- Holds the nose light of a toy jet and looks like a short barrel pointing forward.
- Datum: the front face of a round plastic boss, 7.9 mm across, on the light's axis.
- The boss has a bore of 5.7 mm, 3.2 mm deep. Behind it a 3.8 mm bore goes on to 4.6 mm. A slit 2 mm high, open at the front face, runs along the left side of both bores; the leads are laid in through it and leave sideways behind the 5.7 mm bore.
- Light: a 3 mm LED, 5.2 mm long, with a flange 3.8 mm across and 1 mm thick at its rear. Its two leads are 2.54 mm apart and already carry a plug.
- The LED must not slide forward out of the part, and should be seen from ahead.
- A flat plate lies 4.3 mm above the axis.
- It sits low at the nose and takes knocks in rough landings.
- 100,000 a year; no glue and no screws.

Being knocked, and held without glue, both point to a soft part that squeezes into its seat. I injection mould it in TPE.

The spigot is 6.1 mm across for the 5.7 mm bore, so it is squeezed by 0.4 mm. It is 3 mm long, which leaves 0.2 mm at the bottom, and it tapers to 5.4 mm at its end so that it starts easily. A 7.4 mm shoulder stops it on the boss and stays under the plate above.

The LED goes in from the rear. A 3.9 mm seat takes its flange, and a step 2.2 mm ahead of the shoulder keeps it from sliding forward. Ahead of the step the bore is 2.75 mm and grips the 3 mm lens.

The barrel stands 6 mm out of the boss. The tip of the LED then shows 0.4 mm beyond its end, so it is seen from ahead.

The model, in OpenSCAD:

```openscad
// Lamp barrel. A soft lamp holder, along z from its shoulder; the LED goes in from the rear, up to its flange.

$fn = 96;

spigot_squeeze = 0.4;
led_squeeze = 0.25;
barrel_d = 7.4;
barrel_l = 6;
spigot_d = 5.7;
spigot_l = 3;
// 3 mm LED
led_d = 3;
led_flange_d = 3.8;
led_seat = 2.2;

bore = (led_d - led_squeeze) / 2;
seat = led_flange_d / 2 + 0.05;
spigot = (spigot_d + spigot_squeeze) / 2;
r = barrel_d / 2;

front_r = 1;  // rounding of the front rim
taper = atan(0.1 / (barrel_l - 1.9));
front_x = r - 0.4 - front_r * (1 - sin(taper)) / cos(taper);
steps = 24;

module half() {
    polygon(concat(
        [[seat, -spigot_l], [spigot - 0.35, -spigot_l], [spigot, -spigot_l + 0.5], [spigot, 0], [r, 0], [r, 1.6],
         [r - 0.3, 1.9]],
        [for (i = [0 : steps])
            let (a = taper + (90 - taper) * i / steps)
            [front_x + front_r * cos(a), barrel_l - front_r + front_r * sin(a)]],
        [[bore + 0.5, barrel_l], [bore, barrel_l - 1.2], [bore, led_seat], [seat, led_seat]]
    ));
}

module barrel() {
    rotate_extrude() half();
}

barrel();
```
